- Three of these share the load in a robot joint's gearbox: 1,800 a year.
- Each rolls inside a fixed ring gear of 72 teeth, module 1, 20°, shift +0.3, and turns four times on its pin for each turn of the carrier. Centre distance 27 mm.
- Datum: the front thrust washer, z = 0, rearward negative. The ring's teeth span z = 0 to -15. The rear washer is at z = -24.5.
- A larger gear wheel sits on it from z = -15.9 to -24.4 and drives it with 30 N m at peak. Wheel and pinion teeth must keep a set timing, alike in all three. The wheel's splined hole is 19 mm across, with 0.04 mm of room for glue there and on the thickness of the teeth; a jig centres and times the wheel while it is bonded.
- It runs on two needle cages, 10 mm long, with 1.5 mm needles on an 8.03 mm pin.
- Peak tooth force 3.4 kN; up to 400 rpm on its pin, greased for life.

A quarter of 72 gives 18 teeth. Shifted by +0.3 they match the ring and have thicker roots for the 3.4 kN.

The difficulty is the wheel close behind. In one piece with it, the hob would have no room to run out. I hob the same 18 teeth from end to end instead, and grind the tips of the rear 8.5 mm down from 20.6 to 18.96 mm. That part is the spline for the wheel, and it carries the timing to within its 0.04 mm of play, because its teeth are the gear's own. The bonding jig takes out the rest.

The needles run straight in the bore, 11.05 mm, with 0.02 mm of play. This saves an outer race and leaves 2.5 mm of steel under the tooth roots. Both teeth and track need a hard skin over a tough core, hence case-hardened 16MnCr5, with the track ground afterwards. At 24.3 mm long it has 0.2 mm of end play between the washers.

CAD program (CadQuery, mm):

```python
"""Planet pinion. The front washer's face, z = 0 in the brief, is at z = -2.5 here; rearward is negative in both."""

import math
import cadquery as cq

EDGE = 0.3  # broken edge
LEAD = 0.5  # lead-in
PRESS = 0.03  # interference, on the shaft
BOND = 0.04
CARRIER_Z = -2
POST_Z = -28
PIN_D = 8
MODULE, PRESSURE_ANGLE, SHIFT = 1, 20, 0.3
RING_BACKLASH = 0.03
PINION_TEETH = 18
PINION_TIP_D = MODULE * (PINION_TEETH + 2 + 2 * SHIFT)
PINION_WASHER, WHEEL_WASHER, END_PLAY = (8.1, 14, 0.5), (8.1, 21, 1), 0.1  # bore, outside, thickness; the wide one keeps the wheel on its spline
PLANET_FRONT_Z, PLANET_BACK_Z = CARRIER_Z - PINION_WASHER[2] - END_PLAY, POST_Z + WHEEL_WASHER[2] + END_PLAY
WHEEL_W = 8.5
WHEEL_Z = PLANET_BACK_Z + WHEEL_W
PINION_SPLINE_D = 19
NEEDLE_D = 1.5
NEEDLE_PLAY = 0.02
NEEDLE_OD = PIN_D + PRESS + 2 * NEEDLE_D + NEEDLE_PLAY


def polar(r, angle):
    return r * math.cos(math.radians(angle)), r * math.sin(math.radians(angle))


def chamfered(corners):
    """The points of a half section. A corner is (diameter, z) or (diameter, z, chamfer)."""
    points = []
    for before, corner, after in zip(corners[-1:] + corners, corners, corners[1:] + corners[:1]):
        here = cq.Vector(corner[0] / 2, corner[1])
        ways = [(cq.Vector(c[0] / 2, c[1]) - here).normalized() * corner[2] for c in (before, after)] if len(corner) > 2 else [cq.Vector()]
        points += [((here + way).x, (here + way).y) for way in ways]
    return points


def flank(teeth, shift, inner_d, outer_d, thinned):
    """Radius and half angle of an involute tooth, from root to tip."""
    alpha = math.radians(PRESSURE_ANGLE)
    base = MODULE * teeth / 2 * math.cos(alpha)
    half = (math.pi / 2 + 2 * shift * math.tan(alpha) - thinned / MODULE) / teeth + math.tan(alpha) - alpha
    first, last = (math.sqrt(max((d / 2 / base) ** 2 - 1, 0)) for d in (inner_d, outer_d))
    rolls = [math.sqrt(first**2 + (last**2 - first**2) * (k / 4) ** 1.5) for k in range(5)]
    return [(base * math.hypot(1, t), math.degrees(half - t + math.atan(t))) for t in rolls]


def toothed(plane, teeth, shift, inner_d, outer_d, thinned):
    """The outline of an involute wheel with a tooth on +x. Its root is inside the base circle."""
    side, step = flank(teeth, shift, inner_d, outer_d, thinned), 360 / teeth
    foot = side[0][1]
    outline = plane.moveTo(*polar(inner_d / 2, -foot))
    for middle in (k * step for k in range(teeth)):
        rising = [polar(r, middle - a) for r, a in side]
        falling = [polar(r, middle + a) for r, a in reversed(side)]
        outline = (
            outline.lineTo(*rising[0])
            .spline(rising)
            .threePointArc(polar(outer_d / 2, middle), falling[0])
            .spline(falling)
            .lineTo(*polar(inner_d / 2, middle + foot))
            .threePointArc(polar(inner_d / 2, middle + step / 2), polar(inner_d / 2, middle + step - foot))
        )
    return outline.close()


def hobbed(plane, teeth, shift, thinned):
    return toothed(plane, teeth, shift, MODULE * (teeth - 2.5 + 2 * shift), MODULE * (teeth + 2.2 + 2 * shift), thinned)


PLANET_PINION = [
    (NEEDLE_OD, PLANET_FRONT_Z, EDGE), (PINION_TIP_D, PLANET_FRONT_Z, LEAD), (PINION_TIP_D, WHEEL_Z), (PINION_SPLINE_D - BOND, WHEEL_Z),
    (PINION_SPLINE_D - BOND, PLANET_BACK_Z, LEAD), (NEEDLE_OD, PLANET_BACK_Z, EDGE)]

blank = cq.Workplane("XZ").polyline(chamfered(PLANET_PINION)).close().revolve(360, (0, 0), (0, 1))
teeth = hobbed(cq.Workplane("XY", origin=(0, 0, PLANET_BACK_Z)), PINION_TEETH, SHIFT, RING_BACKLASH).extrude(PLANET_FRONT_Z - PLANET_BACK_Z)

result = blank.intersect(teeth)  # the teeth run on as the wheel's spline
```
